Patients with a weak grasp hold the trainer's hand cranks by two freely turning handles. Give the handle its soft surface. It goes over a smooth aluminium core, 33 mm in diameter, and fills the 103 mm between a guard disc of 100 mm and an end cap of 56 mm.

It must not creep round or along the core under a pull of 150 N, and has to stand sweat and daily disinfectant. It is fitted from the outer end before the cap goes on. 600 a year.

The shape needed is just a tube, so I cut it from extruded EPDM, which stands sweat and common disinfectants. No mould is needed.

The bore is 29 mm and the core 33 mm. The rubber is stretched by 14 per cent and grips along its whole length, without glue, so a worn sleeve can be changed. The guard disc and the cap hold it endwise, with the length trimmed to their 103 mm.

The outside is 36 mm, nearly 40 mm once stretched. That is thick enough for a hand that can't close fully, and stays well below the cap's 56 mm, which stops the hand from sliding off. The wall is 3.5 mm. With a bore of 32 mm, the stretch alone would be too weak for a wet 150 N pull. With a modulus of 4 MPa, its 2.7 per cent at mid-wall would press on the core with 0.0225 MPa, or 240 N over the core's 10 700 mm²; at a wet friction of 0.3 that holds about 70 N. An extruded bore can also come out 1 mm wide, and then no stretch would be left.

By the same sum the 29 mm bore, with 12 per cent at mid-wall, presses with 0.094 MPa, or 1000 N, and holds about 300 N, or 220 N with the bore 1 mm wide. Stretching shortens the tube by some 5 per cent, or 7 with the bore 1 mm narrow, so it is cut 115 mm long, and the model shows it so. The core's end is 32 mm across at its chamfer, so a tapered plug is set in it to lead the tube on. The tube is pushed on with soapy water, the plug comes out, and the 4 mm or more that stand over are trimmed flush with the core's end, which leaves the 103 mm. Whether the stretch alone holds against a wet 150 N pull is to be tested.

The model, in build123d:

```python
"""Grip sleeve."""

import math
from collections import namedtuple
from build123d import *

NEAR, FAR = -1, 1  # the user's right and left
SIDES = (NEAR, FAR)
PX, NX, PY, NY, PZ, NZ = (1, 0, 0), (-1, 0, 0), (0, 1, 0), (0, -1, 0), (0, 0, 1), (0, 0, -1)
PITCH = {3: 0.5, 4: 0.7, 5: 0.8, 6: 1, 8: 1.25, 10: 1.5, 12: 1.75}  # ISO metric coarse
FINE = {8: 1, 10: 1, 16: 1.5, 20: 1.5, 24: 1, 30: 1}  # ISO metric fine
Hole = namedtuple("Hole", "at along d depth kind")  # kind: drill, ream, tap, fine (tapped with the fine pitch), all through, or blind (tapped)


def sin(a):
    return math.sin(math.radians(a))


def cos(a):
    return math.cos(math.radians(a))


def tan(a):
    return math.tan(math.radians(a))


def polar(r, a, about=(0, 0)):
    return about[0] + r * cos(a), about[1] + r * sin(a)


def belt_centres(small, large, teeth):
    """Distance between two pulleys at which a belt of so many teeth is taut."""
    r1, r2, c = small * BELT_PITCH / math.tau, large * BELT_PITCH / math.tau, teeth * BELT_PITCH / 3
    for _ in range(20):
        a = math.asin((r1 - r2) / c)
        c = (teeth * BELT_PITCH - r1 * (math.pi + 2 * a) - r2 * (math.pi - 2 * a)) / (2 * math.cos(a))
    return c


LEG_X = 10
LEG_Z = 295
HEAD_Z = 888
HAND_TURN = -58
PEDAL_RADII, GRIP_RADIUS = (75, 110), 114
LEAN, COLUMN_X = 25, 486  # the column's lean, and where its axis meets the floor
LIFT = 50
TILT_Z = 1036


def column(u, w):
    """x and z of the point that lies u ahead of the column's axis and w up along it."""
    return COLUMN_X + u * cos(LEAN) - w * sin(LEAN), u * sin(LEAN) + w * cos(LEAN)


def on_column(x, z):
    return polar(math.hypot(x - COLUMN_X, z), math.degrees(math.atan2(z, x - COLUMN_X)) - LEAN)


BASE_Z, BASE_T = 20, 8
BASE_TOP = BASE_Z + BASE_T
CHANNEL_X = 381
CHANNEL_T = 4
REAR_FOOT = (-239, 182)
WING_SCREWS = [(CHANNEL_X + s * 75, 74) for s in SIDES]
END_T = 2
ARCH_Z = 104
ARCH_SCREWS = [(CHANNEL_X + s * 36, ARCH_Z) for s in SIDES]
LUG_T = 15
TUBE_D = 140
TUBE_W = 100
TUBE_T = 3
ENTRY_W = 235
ENTRY_Y = 18
ENTRY_D = 25
GUSSET_T = 5
BEAM_D = 80
BEAM_W = 40
BEAM_T = 3
GLIDE_LEVELS, GLIDE_Y = {"rear": (450, 765), "front": (370, 700), "side": (370, 700)}, 19  # the head bears on the upper rear and the lower front ones, 395 apart
GLIDE = [(24, 10.5)]  # turned pieces: diameter, and the height at which it ends
CLAMP_W, STOP_U, CLAMP_BLOCK = 580, -30, (76, 44, 12)  # height lock on the far side
PLUNGER_THREAD = 16
PLUNGER_PIN = 8
LIFT_STEP = 25
COVER_BOSS = (14, 6)
SPRING_U = 32
SPRING_LOW = 140
SPRING_HIGH = 445
COLUMN_SCREWS = [(52, 165), (52, 357), (52, 660)]  # across and along the column; the top one is painted over
HOUSING_SCREWS = [(LEG_X - 26, 195), (LEG_X - 26, 388)]  # behind the disc
DRAFT = 1
DISC_SCREWS = [(0, -21), (0, 21), (46, 0)]
BELT_PITCH, SMALL_TEETH = 5, 24  # HTD 5M
Drive = namedtuple("Drive", "teeth belt_teeth belt_w pulley_y face_y frame depth length shaft pilot screw pcd magnet sockets")
LEG = Drive(teeth=96, belt_teeth=160, belt_w=20, pulley_y=23, face_y=15, frame=60, depth=64, length=172, shaft=14, pilot=50, screw=5, pcd=70, magnet=50, sockets=[(140, -37, z) for z in (-54, -40)])
ARM = Drive(teeth=48, belt_teeth=68, belt_w=15, pulley_y=28, face_y=22, frame=52, depth=54, length=122, shaft=12, pilot=35, screw=4, pcd=56, magnet=-32, sockets=[(122, -4, z) for z in (-20, -36)])
LEG_MOTOR_Z = 100
LEG_MOTOR_X = LEG_X + math.sqrt(belt_centres(SMALL_TEETH, LEG.teeth, LEG.belt_teeth) ** 2 - (LEG_Z - LEG_MOTOR_Z) ** 2)
B6001 = (12, 28, 8, 17.1)
B3203 = (17, 40, 17.5, 24.5)
LEG_HUB_Y, ARM_HUB_Y = (-57, 21), (-52, 26)
SMALL_SEAT, PEDAL_SEAT = (bearing[1] - 0.02 for bearing in (B6001, B3203))  # N7; here the inner rings slide
BRACKET_T = 5
BRACKET_SCREW = (36, 43)
COVER_PROPS = [(-41, -20), (41, 20)]  # from the motor's axis: two standoffs keep the left cover off the pulley
Shaft = namedtuple("Shaft", "d crank_y crank_t square screw hub_y key_y pinch")
Pinch = namedtuple("Pinch", "d length x seat clear head slit_to")  # the screw that draws a crank's slit shut on all four faces of the square
LEG_SHAFT = Shaft(25, 67, 18, 17, 8, LEG_HUB_Y, LEG.pulley_y + 14, Pinch(8, 25, -17, 9, 9, 14, 20))
HAND_SHAFT = Shaft(17, 146, 12, 12, 6, ARM_HUB_Y, ARM.pulley_y + 12, Pinch(5, 20, -13, 7, 5.5, 9, 17))
SLIDING = -0.02
CRANK_PCD = 32
RESISTOR_HOLES = [(-18.5, -36), (18.5, 36)]
SINK, SINK_BASE, SINK_LEG, FINS, FIN = (100, 150, 30), 6, 9, 8, (2, 22)  # the braking resistor's heat sink stands on its outer legs, over the air inlets
FIN_PITCH = (SINK[0] - 2 * SINK_LEG + FIN[0]) / (FINS + 1)
SINK_SCREWS = [(s * (SINK[0] - SINK_LEG) / 2, y) for s in SIDES for y in (-60, 60)]
THERMOSTAT_X = 4 * FIN_PITCH
BIMETAL_THERMOSTAT_PITCH = 24  # between the screws
FAN_AT = (352, 84)
FAN_PITCH = 50
FAN_HOLES = [(s * FAN_PITCH / 2, k * FAN_PITCH / 2) for s in SIDES for k in SIDES]
EARTH_AT = (340, -314)
TRAY_T = 2
TRAY_SCREWS = [(32, 155), (32, 240), (228, LEG_Z)]
SERVO_AT = [(100, 212), (190, 212)]
SERVO_EARS = 48
SERVO_SCREWS = [(x, z + s * SERVO_EARS) for x, z in SERVO_AT for s in SIDES]
BOARD_AT = (128, 367)
BOARD_HOLES = [(x, y) for x in (-55, 55) for y in (-55, 55)]
SPINDLE_SEAT = 28


def spindle_sizes(d, length, collar_d, collar, relief_d, relief, bore, seat):
    """Turned steps, and the thread's relief (floor, from, width). The seat ends 0.5 short, so that its screw clamps the inner rings."""
    return [(d, length), (collar_d, length + collar - 1), (bore + 4, length + collar), (bore + SLIDING, length + collar + seat - 0.5)], (relief_d, length - relief, relief)


PEDAL_COLLAR, GRIP_COLLAR = 7, 6
PEDAL_SPINDLE = spindle_sizes(20, LEG_SHAFT.crank_t, 28, PEDAL_COLLAR, 17.7, 2.5, B3203[0], B3203[2])
GRIP_SPINDLE = spindle_sizes(10, HAND_SHAFT.crank_t, 20, GRIP_COLLAR, 8.5, 2, B6001[0], SPINDLE_SEAT)
PEDAL_Y = LEG_SHAFT.crank_y + LEG_SHAFT.crank_t + PEDAL_COLLAR
HUB_LIP, PEDAL_HUB_L = 2, 24.5  # the lip keeps the pedal on its bearing
CARRIER_T, SOLE_DROP = 6, 70
CARRIER_Y = PEDAL_Y - HUB_LIP + PEDAL_HUB_L - CARRIER_T
SHELL_W = 124
SHELL_H = 50
SHELL_WALL = 3.5
HEEL_X = -110
SHELL_Y = CARRIER_Y + CARRIER_T + 70
SHELL_SCREWS = [(x, y) for x in (-16, 104) for y in (-28, 28)]
RIVET_H = 23
RIVET_APART = 12
INSTEP_X = -50
INSTEP_LEAN = 40
TOE_X = 82
STAY_T = 6
STAY_LEAN = 12
STAY_PIVOT = (-45, 0)
STAY_L = 213
STAY_TAIL, STAY_STEP = 46, 13  # the thumb screw in the stay's tail goes into one of three holes, so many degrees apart
CUFF_SCREW = 18
GRIP_L = 110
CAP_THREAD = (30, 14)  # in the end of the grip
GRIP_CORE = [(42, 3), (33, GRIP_L)], [(SMALL_SEAT, B6001[2]), (24, SPINDLE_SEAT - B6001[2]), (SMALL_SEAT, SPINDLE_SEAT + 1), (CAP_THREAD[0] - FINE[CAP_THREAD[0]], GRIP_L - CAP_THREAD[1]), (CAP_THREAD[0], GRIP_L)]
GUARD_T = 4
SLEEVE_D = 36
SLEEVE_BORE = 29
SLEEVE_SPARE = 12  # stretching shortens the sleeve; the rest is trimmed off on the core
POST_W = 80
POST_T = 4
POST_TOP = 848
POST_PLATE_T = 10
BLOCK_X = -2
BLOCK_L = 64
BLOCK_HALF = 44
BLOCK_TOP = 924
BLOCK_BORE = 48
BLOCK_Z = POST_TOP + POST_PLATE_T
HEAD_BOLTS = [(x, y) for x in (6, 42) for y in (-32, 32)]
LEVER_X = 20
END_PLATE_X = -24
SPIGOT_L = BLOCK_X + BLOCK_L + 2.2 - END_PLATE_X
RING_T, RING_PCD, RING_LUG, STOP_Y = 5, 36, (12, 35), 33.5
STOP_DROP = RING_LUG[0] / 2 + 4.25  # the lug meets the head of an M5 cap screw
HEAD_PLATE_T = 4
HEAD_PLATE_Y = 50
HEAD_Y, HEAD_SCREWS = 62.5, [(74, 907), (164, 907)]
ARM_T = 3
STEM_Z = BLOCK_TOP + HEAD_PLATE_T + 3
TURN_GROOVE = (27, 30.5, 7)
DOWEL_ANGLE = 156.3
STEM_L = TILT_Z + 14 - STEM_Z
STEM_FLATS = 40
TILT_HOLE, FOLD_PIN, FOLD_R = 10.2, (6, 50), 16  # the pin lies so far below the tilt axis, and ends the fold
STEM = [(48, STEM_L)], [(33.4, STEM_L)]
FRICTION_T = 1.5
YOKE_T = 4
YOKE_Y = STEM_FLATS / 2 + FRICTION_T


def from_top(places, t, d, kind="tap", depth=None):
    return [Hole((x, y, t), NZ, d, depth or t, kind) for x, y in places]


def bolt_circle(pcd, count, start=0):
    return [polar(pcd / 2, start + k * 360 / count) for k in range(count)]


def through_beam(places, d):
    return [Hole((x - LEG_X, s * BEAM_W / 2, z - BASE_TOP), (0, -s, 0), d, BEAM_T, "tap") for x, z in places for s in SIDES]


GLIDE_SEATS = [((s * (TUBE_D / 2 - TUBE_T), y, w), (s, 0, 0)) for s, wall in zip(SIDES, ("rear", "front")) for w in GLIDE_LEVELS[wall] for y in (-GLIDE_Y, GLIDE_Y)]
GLIDE_SEATS += [((0, s * (TUBE_W / 2 - TUBE_T), w), (0, s, 0)) for s in SIDES for w in GLIDE_LEVELS["side"]]
BRACKET_SCREWS = [(LEG_MOTOR_X + s * BRACKET_SCREW[0], BRACKET_SCREW[1]) for s in SIDES]
STAY_HOLES = [STAY_PIVOT, *[polar(STAY_TAIL, 270 + STAY_LEAN + k * STAY_STEP, STAY_PIVOT) for k in (0, -1, 1)]]
FAN_SCREWS = [(FAN_AT[0] + x, FAN_AT[1] + z) for x, z in FAN_HOLES]
THERMOSTAT_SCREWS = [(THERMOSTAT_X, s * BIMETAL_THERMOSTAT_PITCH / 2) for s in SIDES]
HUB_COVER_SCREWS = bolt_circle(CRANK_PCD, 2, 90)
HAND = {1: "right", 2: "left"}
ARM_SENSOR = polar(ARM.magnet, HAND_TURN)
HOLES = {
    "base plate": from_top([(REAR_FOOT[0], s * REAR_FOOT[1]) for s in SIDES] + BRACKET_SCREWS, BASE_T, 8),
    "cross channel": from_top([(EARTH_AT[0] - CHANNEL_X, EARTH_AT[1])], CHANNEL_T, 4),
    "channel end": from_top(WING_SCREWS + FAN_SCREWS, END_T, 4),
    "heat sink": from_top(RESISTOR_HOLES, SINK[2], 4, depth=SINK_BASE) + from_top(THERMOSTAT_SCREWS, SINK[2], 3, depth=SINK_BASE) + [Hole((x, y, 0), PZ, 4, 9, "blind") for x, y in SINK_SCREWS],
    "motor bracket": [Hole((x, LEG.face_y + BRACKET_T, LEG_MOTOR_Z - BASE_TOP + z), NY, 4, BRACKET_T, "tap") for x, z in COVER_PROPS],
    "wheel lug": from_top([(0, 0)], LUG_T, 8),
    "gusset": from_top([column(SPRING_U, SPRING_LOW)], GUSSET_T, 6) + from_top(ARCH_SCREWS, GUSSET_T, 4),
    "column tube": [Hole(tuple(Vector(p) + Vector(n) * TUBE_T), tuple(-Vector(n)), GLIDE[0][0], TUBE_T, "fine") for p, n in GLIDE_SEATS]
    + [Hole((-TUBE_D / 2, s * ENTRY_Y, ENTRY_W), PX, ENTRY_D, TUBE_T, "drill") for s in SIDES]
    + [Hole((u, s * TUBE_W / 2, w), (0, -s, 0), 5, TUBE_T, "drill") for u, w in COLUMN_SCREWS + [on_column(*ARCH_SCREWS[1])] for s in SIDES]
    + [Hole((u, TUBE_W / 2, w), NY, d, TUBE_T, "drill") for u, w, d in ((0, CLAMP_W, PLUNGER_THREAD + 0.5), (STOP_U, CLAMP_W, 9), (SPRING_U, SPRING_LOW, 6.6))],
    "cover boss": from_top([(0, 0)], COVER_BOSS[1], 4),
    "clamp block": from_top([(0, 0)], CLAMP_BLOCK[2], PLUNGER_THREAD, "fine") + from_top([(STOP_U, 0)], CLAMP_BLOCK[2], 8),
    "leg beam": through_beam(HOUSING_SCREWS, 4) + [Hole((0, s * BEAM_W / 2, LEG_Z + LEG.magnet - BASE_TOP), (0, -s, 0), d, BEAM_T, kind) for s, d, kind in ((NEAR, 8.5, "drill"), (FAR, 8, "fine"))] + through_beam(TRAY_SCREWS[:2], 4)[::2],
    "tie": [Hole((TRAY_SCREWS[2][0] - LEG_X - BEAM_D / 2, -BEAM_W / 2, 0), PY, 4, BEAM_T, "tap")],
    "tray": from_top(SERVO_SCREWS, TRAY_T, 5.4, "ream") + from_top([(BOARD_AT[0] + x, BOARD_AT[1] + z) for x, z in BOARD_HOLES], TRAY_T, 4.2, "ream"),
    "leg crank": from_top([(r, 0) for r in PEDAL_RADII], LEG_SHAFT.crank_t, PEDAL_SPINDLE[0][0][0], "fine") + from_top(DISC_SCREWS, LEG_SHAFT.crank_t, 4, "blind", 8),
    "hand crank": from_top([(GRIP_RADIUS, 0)], HAND_SHAFT.crank_t, GRIP_SPINDLE[0][0][0], "fine") + [Hole((x, y, 0), PZ, 3, 7, "blind") for x, y in HUB_COVER_SCREWS],
    **{name: [Hole((0, 0, rows[-1][1]), NZ, d, depth, "blind")] for name, (rows, _), d, depth in (("pedal spindle", PEDAL_SPINDLE, 8, 15), ("grip spindle", GRIP_SPINDLE, 5, 11))},
    **{f"{HAND[k]} pedal carrier": [Hole((x, 0, z), (0, s, 0), 6, CARRIER_T, "tap") for x, z in STAY_HOLES] + [Hole((x, s * (SHELL_Y - CARRIER_Y + y), -SOLE_DROP), NZ, 4, CARRIER_T, "tap") for x, y in SHELL_SCREWS] for k, s in zip(HAND, SIDES)},
    "calf stay": from_top([(STAY_L + k * CUFF_SCREW, 0) for k in range(-3, 2)], STAY_T, 5),  # three heights for the cuff
    "post": [Hole((SPRING_U, POST_W / 2, SPRING_HIGH), NY, 6.6, POST_T, "drill")] + [Hole((0, POST_W / 2, CLAMP_W + w), NY, PLUNGER_PIN + 0.2, POST_T, "drill") for w in range(-LIFT, LIFT + 1, LIFT_STEP)],
    "post plate": from_top(HEAD_BOLTS, POST_PLATE_T, 6),
    "swivel block": [Hole((x - BLOCK_X, y, BLOCK_TOP - HEAD_Z), NZ, 6.6, BLOCK_TOP - BLOCK_Z, "drill") for x, y in HEAD_BOLTS]
    + [Hole((BLOCK_L, s * STOP_Y, -STOP_DROP), NX, 5, 11, "blind") for s in SIDES] + [Hole((LEVER_X - BLOCK_X, -BLOCK_HALF, 0), PY, 12, BLOCK_HALF - BLOCK_BORE / 2 + 1, "tap")],
    "head plate": [Hole((x, s * HEAD_PLATE_Y, z - BLOCK_TOP), (0, -s, 0), 4, HEAD_PLATE_T, "tap") for x, z in HEAD_SCREWS for s in SIDES] + from_top(HEAD_BOLTS, HEAD_PLATE_T, 6.6, "drill"),
    "spigot": [Hole((x, y, SPIGOT_L), NZ, 4, 9, "blind") for x, y in bolt_circle(RING_PCD, 3, 30)],
    "stop ring": from_top(bolt_circle(RING_PCD, 3, 30), RING_T, 4.5, "drill"),
    "arm channel": [Hole((ARM_SENSOR[0], ARM.face_y + ARM_T, ARM_SENSOR[1]), NY, 8, ARM_T, "fine")],
    "cross bar": [Hole((0, 0, 0), PZ, 6, 15, "blind"), Hole((0, 0, 2 * HEAD_Y), NZ, 6, 15, "blind")],
    "stem pin": [Hole((*polar(TURN_GROOVE[0] / 2, 90 + s * DOWEL_ANGLE), TURN_GROOVE[1] + TURN_GROOVE[2] / 2), (*polar(-1, 90 + s * DOWEL_ANGLE), 0), 4.98, 7, "ream") for s in SIDES],
    "stem": [Hole((0, STEM[0][0][0] / 2, TURN_GROOVE[1] + TURN_GROOVE[2] / 2 + BLOCK_TOP - STEM_Z), NY, 6, 8, "tap")]
    + [Hole((0, STEM_FLATS / 2, TILT_Z - STEM_Z - drop), NY, d, STEM_FLATS, kind) for drop, d, kind in ((0, TILT_HOLE, "drill"), (FOLD_R, FOLD_PIN[0] - 0.02, "ream"))],
    "yoke": [Hole((YOKE_Y + YOKE_T, 0, 0), NX, TILT_HOLE, 2 * (YOKE_Y + YOKE_T), "drill")],
    **{name: [Hole((0, 0, s * (k.crank_y + k.crank_t - 1)), (0, 0, -s), k.screw, 2.5 * k.screw, "blind") for s in SIDES] for name, k in (("leg shaft", LEG_SHAFT), ("hand shaft", HAND_SHAFT))},
}


def drills(name):
    """What the holes of a piece take away. A blind thread has three pitches of core hole and the drill's point below it."""
    tools = []
    for at, along, d, depth, kind in HOLES[name]:
        if kind == "blind":
            core, deep = (d - PITCH[d]) / 2, depth + 3 * PITCH[d]
            shape = [(d / 2, depth), (core, depth), (core, deep), (0, deep + core / tan(59))]
        else:
            shape = [(d / 2, depth + 0.5), (0, depth + 0.5)]
        with BuildPart() as tool:
            with BuildSketch(Plane.XZ):
                Polygon((0, -0.5), (d / 2, -0.5), *shape, align=None)
            revolve(axis=Axis.Z)
        tools.append(tool.part.moved(Location(Plane(at, z_dir=along))))
    return tools


def plate(sketch, t, holes=None):
    with BuildPart() as part:
        extrude(sketch, t, dir=PZ)
        if holes:
            add(drills(holes), mode=Mode.SUBTRACT)
    return part.part


def wall_y(height):
    """The outside of the shell's wall, so high above its sole."""
    return SHELL_W / 2 - (SHELL_H - height) * tan(DRAFT)


INSTEP_RIVETS, TOE_RIVETS = ([polar(s * RIVET_APART, -lean, (x, RIVET_H)) for s in SIDES] for x, lean in ((INSTEP_X, INSTEP_LEAN), (TOE_X, 0)))
HOLES["foot shell"] = [Hole((x - HEEL_X, s * wall_y(h), SHELL_H - h), (0, -s * cos(DRAFT), -sin(DRAFT)), 4.2, SHELL_WALL, "drill") for x, h in INSTEP_RIVETS + TOE_RIVETS for s in SIDES]
SLEEVE_FROM = GRIP_CORE[0][0][1] + GUARD_T

with BuildSketch() as sleeve:
    Circle(SLEEVE_D / 2)
    Circle(SLEEVE_BORE / 2, mode=Mode.SUBTRACT)  # stretched over the core

result = plate(sleeve.sketch, GRIP_L - SLEEVE_FROM + SLEEVE_SPARE)
```
